Turning the handle of a cabinet's rear door must bolt the door into the sill below. Design the link that does it; 1,000 a year.

Origin at the handle spindle, distances measured downward; y runs into the cabinet from the frame face.

- A 3 mm crank plate at y = 12 to 15 turns 90°. Its 6.3 mm wide slot drives a pin that stays 12 mm to one side of the spindle and moves from 12 above it to 12 below. A push-on washer for a 6 mm shaft retains the pin.
- Guide holes of 6.6 mm lie straight below the spindle at y = 5.3; their lower faces are at 279, 814 and 983.
- The sill's top is at 997. The wall to catch behind has its top edge at 1,003 and its inner face at y = 2. Overlap it by at least 10 mm.
- Hand force is about 20 N. The locked door may be pulled outward with 100 N.

One bent wire can be pin, link and bolt together, so nothing needs joining. It is 6 mm S355, zinc-plated, which suits both the slot and the guide holes.

The top end hooks inward to y = 22. That passes through the crank and leaves 7 mm behind it for the washer. The rod then runs down 12 mm to the side of the spindle, and from 150 mm a 30° jog brings it onto the guides' line by 173 mm, well before the first guide. Bends have a 7 mm centreline radius.

The tip is at 1,015 mm when locked, 12 mm behind the sill wall. The 24 mm stroke lifts it to 991 mm, 6 mm clear of the sill. A 1.5 mm chamfer helps it find the opening.

If this rod takes the whole 100 N, 20 mm beyond the last guide, bending is 2,000 N·mm / 21.2 mm³ = 94 MPa, far below yield.

The part in CadQuery (millimetres):

```python
"""Lower rod."""

from math import radians, tan
import cadquery as cq

THICK = 2
HEIGHT = 1950
SILL_H = 33
SPINDLE_Z = 55
CAM_T = 3
CRANK_Y = 12
ROD_D, ROD_Y, THROW, ROD_ENGAGE, JOG_AT, JOG_ANGLE = 6, 5.3, 12, 12, 150, 30
ROD_BEND, ROD_TIP, HOOK = 7, 1.5, CRANK_Y + CAM_T + 7
LOWER_ROD = HEIGHT / 2 - SILL_H + 3 * THICK + ROD_ENGAGE + SPINDLE_Z


def rod_path(length):
    jog = THROW / tan(radians(JOG_ANGLE))
    return [(-THROW, HOOK, THROW), (-THROW, ROD_Y, THROW), (-THROW, ROD_Y, JOG_AT), (0, ROD_Y, JOG_AT + jog), (0, ROD_Y, length)]


length = LOWER_ROD

path = cq.Wire.makePolygon([cq.Vector(*p) for p in rod_path(length)]).fillet(ROD_BEND)

rod = (
    cq.Workplane("XZ", origin=(-THROW, HOOK, THROW))
    .circle(ROD_D / 2)
    .sweep(path)
    .faces("%PLANE")
    .edges()
    .chamfer(ROD_TIP)
)

result = rod
```
